Under the top plate of a placement head hangs the fixed end of a 16 mm ball screw, and this piece holds its two angular contact bearings, each 12 x 28 x 8 mm, without any play. The plate is 10 mm thick and flat underneath, has a 23 mm hole round the screw's axis, and takes four M4 screws from above at ±15 and ±21 mm from the screw's axis; the screw thrusts with up to 1,080 N both ways. Behind the axis a wall stands 31 mm away, to one side a motor begins at 45 mm, and below there are 85 mm free; two go into each machine, 120 a year.

Play is removed by clamping the outer rings between this housing and the plate. The pair is 16 mm high at full width, but each of a matched pair may be up to 0.25 mm narrow, which leaves 15.5. The seat is therefore only 15.3 deep, and any pair stands 0.2 to 0.7 mm proud. The plate then presses on the rings, and the housing never touches it. In a seat 15.8 deep the narrowest pair would lie 0.3 mm below the housing's top, loose.

The seat is a 28 mm H7 bore with a small lead-in. It ends on a shoulder 2.5 mm wide and 10 mm thick, which takes the downward thrust. A 23 mm hole through the shoulder lets the 16 mm screw pass.

Four M4 threads, 13.3 mm deep, carry 270 N each at the peak thrust, far below their preload. The block is 44 x 54 mm, which leaves 8 mm of wall round the seat and 4 mm outside the threads, the thinnest place, and stays 9 mm off the wall behind.

It is milled from 6061-T6 in two set-ups, with seat and threads cut from the same side.

The part in CadQuery (millimetres):

```python
"""Lift housing."""

import cadquery as cq

LEAD_IN = 0.5

NIP = 0.7  # a pair of bearings of full width stands so far out of its seat, the narrowest pair 0.2, and the top plate clamps the outer rings
LIFT_HOUSING, LIFT_HOUSING_SCREWS = (44, 54, 26), [(x, y) for x in (-15, 15) for y in (-21, 21)]


def make_lift_housing():
    """The top plate lies on z = 0, and clamps the two bearings."""
    wide, long, high = LIFT_HOUSING
    return (
        cq.Workplane("XY", origin=(0, 0, -high))
        .box(wide, long, high - NIP, centered=(True, True, False))
        .faces(">Z").workplane(origin=(0, 0, 0))
        .hole(28, 16 - NIP)  # H7, two bearings 7001
        .faces(">Z").edges("%CIRCLE").chamfer(LEAD_IN)
        .faces(">Z").workplane(origin=(0, 0, 0))
        .hole(23)
        .faces(">Z").workplane(origin=(0, 0, 0))
        .pushPoints(LIFT_HOUSING_SCREWS)
        .hole(4, 14 - NIP)
    )


result = make_lift_housing()
```
